Dust, oil mist and water jets must be kept out of the joint between a servo motor's plastic rear cover and its flat metal bracket, which four M3 screws pull face to face. The seal lies in a channel 1.05 mm deep and 1.85 mm wide, whose outer wall runs in each quarter from (29.1, 0) mm to (29.1, 11.6), in to (21.6, 11.6), up to an arc of 6.15 mm radius about (24.75, 24.75), and on as a mirror image to (0, 29.1), measured from the shaft's axis; the inward corners at (21.6, 11.6) have a radius of 3.9 mm. It may be opened for service, and 60,000 are needed a year.

The channel turns inward eight times beside the screws and four times at the corners. A plain stretched ring would pull itself out of those bends, so the cord is moulded to the outline, in nitrile rubber for the oil mist.

The section is round, 1.3 mm thick. Closed to 1.05 mm it is squeezed by 0.25 / 1.3 = 19 %. Its area of 1.33 mm² fills 68 % of the 1.05 x 1.85 mm channel, so the rubber has somewhere to go and the cover still closes on the metal.

The cord lies 0.15 mm inside the outer wall, so it drops in without stretching. Its middle line turns the outward corners at a radius of 0.9 mm, which is more than the cord's own radius of 0.65 mm, so the inside of the bend does not fold.

The model, in CadQuery:

```python
"""Cover seal."""

import math
import cadquery as cq

SQUARE = 60
FLAT = 19.5  # half the width of a side, between two corner channels
CHANNEL_R = 5.25
STEP_OUT, STEP_IN, STEP_R = 22.5, 12.5, 3  # the cover's notches round the screw heads
SCREW_FAR, SCREW_NEAR = 26.6, 16.6
BODY_SCREWS = [(-SCREW_FAR, SCREW_NEAR), (-SCREW_NEAR, -SCREW_FAR), (SCREW_FAR, -SCREW_NEAR), (SCREW_NEAR, SCREW_FAR)]
COVER_SCREWS = [(y, x) for x, y in BODY_SCREWS]
MOULD_PLAY = 0.15
COVER_LIP = 0.9
CORD_D = 1.3


def notch_middle(screw):
    """The middle of a square of half the motor's width whose inner corner is the notch round this screw."""
    return tuple(math.copysign((STEP_OUT if abs(v) == SCREW_FAR else STEP_IN) + SQUARE / 4, v) for v in screw)


def is_corner(edge):
    """The sharp corners lie farther out than the ends of the notches' roundings."""
    middle = edge.Center()
    return math.hypot(middle.x, middle.y) > 28


inset = COVER_LIP + MOULD_PLAY + CORD_D / 2
cut = SQUARE / 2 + 2 * inset
height = CORD_D / 2

channels = (
    cq.Workplane("XY")
    .rarray(2 * FLAT + SQUARE / 2, 2 * FLAT + SQUARE / 2, 2, 2)
    .rect(cut, cut)
    .extrude(height)
    .edges("|Z")
    .fillet(CHANNEL_R + inset)
)
prism = cq.Workplane("XY").rect(SQUARE - 2 * inset, SQUARE - 2 * inset).extrude(height).cut(channels)
for screws in (BODY_SCREWS, COVER_SCREWS):
    notches = (
        cq.Workplane("XY")
        .pushPoints([notch_middle(screw) for screw in screws])
        .rect(cut, cut)
        .extrude(height)
        .edges("|Z")
        .fillet(STEP_R + inset)
    )
    prism = prism.cut(notches)
prism = prism.edges("|Z").filter(is_corner).fillet(0.9)

line = prism.faces(">Z").val().outerWire()
start = cq.Plane(origin=line.positionAt(0), xDir=(0, 0, 1), normal=line.tangentAt(0))
seal = cq.Workplane(start).circle(CORD_D / 2).sweep(line, transition="transformed")

result = seal
```
